- When a pallet reaches the upright shank of a truck's left fork, this part must press a switch.
- Datum: a pivot axis across the middle of the shank's 40 mm thickness; x forward, y left, z up. The shank is 90 mm wide.
- Pivot: a shoulder screw in each side of the shank, 6 mm in diameter and 4 mm long.
- The fork's blade lies 109 mm below the pivot. The heel between shank and blade is rounded to 15 mm.
- Switch: a round-nosed plunger at y = −83, z = −46, pushing forward with 10 N over 8 mm. Its tip is at x = 27 when out and at x = 19 when pressed right in.
- The pallet should be felt 10 to 15 mm before it touches the shank, near the blade. Once it is home, it may crush nothing.
- 300 a year; pallets arrive roughly.

The part has to reach round the shank, hang in front of it and reach sideways to the plunger. One blank of 2 mm DC01, laser-cut and folded twice, does all three.

Two ears clear the shank by 1.5 mm a side and turn on the screws in 6.3 mm holes. The front face hangs to 92 mm below the pivot. Its top edge, 10 mm above the pivot, is the stop: the plunger swings the flap out until that edge lies on the shank, at 6.2°. The foot then stands 13 mm proud and 20 mm above the blade.

A pallet pushes the foot back until its lower edge lies on the shank, so the shank takes the blow and not the switch. A 20 mm high tab reaches to y = −93, past the plunger, and presses it in by 5.7 mm of its 8.

The model, in FreeCAD:

```python
"""Pallet flap left."""

import math

import FreeCAD as App
import Part
from FreeCAD import Vector

FORE = Vector(1, 0, 0)
LEFT = Vector(0, 1, 0)
UP = Vector(0, 0, 1)
FORK_Y = 203
FORK_W = 90
FORK_T = 40
FLAP_REACH = FORK_T / 2 + 1.2
FLAP_Z = (-92, 10)
FLAP_TAB_Z = -46
SWITCH_Y = 120
SHEET_T = 2


def size(span):
    return span[1] - span[0]


def about(centre, width):
    return centre - width / 2, centre + width / 2


def both(points, k=1):
    """One half of an outline, closed by its mirror image in coordinate k."""
    return [*points, *(tuple(-v if i == k else v for i, v in enumerate(p)) for p in points[::-1])]


def on(axis, at, points):
    """Points square to an axis, given as (y, z) or (x, y)."""
    return [Vector(at, p[0], p[1]) if axis == "x" else Vector(p[0], p[1], at) for p in points]


def outline(points, axis, at):
    """A closed face through points; a third figure rounds that corner."""
    corners = on(axis, at, points)
    bends = []
    for i, p in enumerate(corners):
        if len(points[i]) < 3:
            bends.append([p])
            continue
        r = points[i][2]
        a = (corners[i - 1] - p).normalize()
        b = (corners[(i + 1) % len(corners)] - p).normalize()
        half = a.getAngle(b) / 2
        reach = r / math.tan(half)
        middle = p + (a + b).normalize() * (r / math.sin(half) - r)
        bends.append([p + a * reach, middle, p + b * reach])
    edges = []
    for i, bend in enumerate(bends):
        edges.append(Part.LineSegment(bends[i - 1][-1], bend[0]).toShape())
        if len(bend) == 3:
            edges.append(Part.Arc(*bend).toShape())
    return Part.Face(Part.Wire(edges))


def prism(points, axis, span):
    return outline(points, axis, span[0]).extrude({"x": FORE, "z": UP}[axis] * size(span))


def make_pallet_flap_right():
    """About its pivot. The switch's plunger holds its foot 13 proud of the shank, 20 above the blade; the pallet swings it back, and its tab presses the plunger in."""
    ear, face, (low, top) = FORK_W / 2 + 1.5, (FLAP_REACH, FLAP_REACH + SHEET_T), FLAP_Z
    side, tab, (tab_low, tab_top) = ear - SHEET_T, FORK_Y - SWITCH_Y + 10, about(FLAP_TAB_Z, 20)
    inner = both([(-9, ear), (face[0], ear, SHEET_T)])
    outer = both([(-9, ear + SHEET_T), (face[1], ear + SHEET_T, 2 * SHEET_T)])
    bracket = prism(inner + outer[::-1], "z", (-top, top))
    blade = prism([(-side, -top), (-side, low, 3), (side, low, 3), (side, tab_low, 3), (tab, tab_low, 4), (tab, tab_top, 4), (side, tab_top, 3), (side, -top)], "x", face)
    width = about(0, 2 * (ear + SHEET_T))
    pivot = Part.makeCylinder(6.3 / 2, size(width), Vector(0, width[0], 0), LEFT)
    return bracket.fuse(blade).removeSplitter().cut(pivot)


right = make_pallet_flap_right()

result = right.mirror(Vector(0, 0, 0), LEFT)
Part.show(result)
```
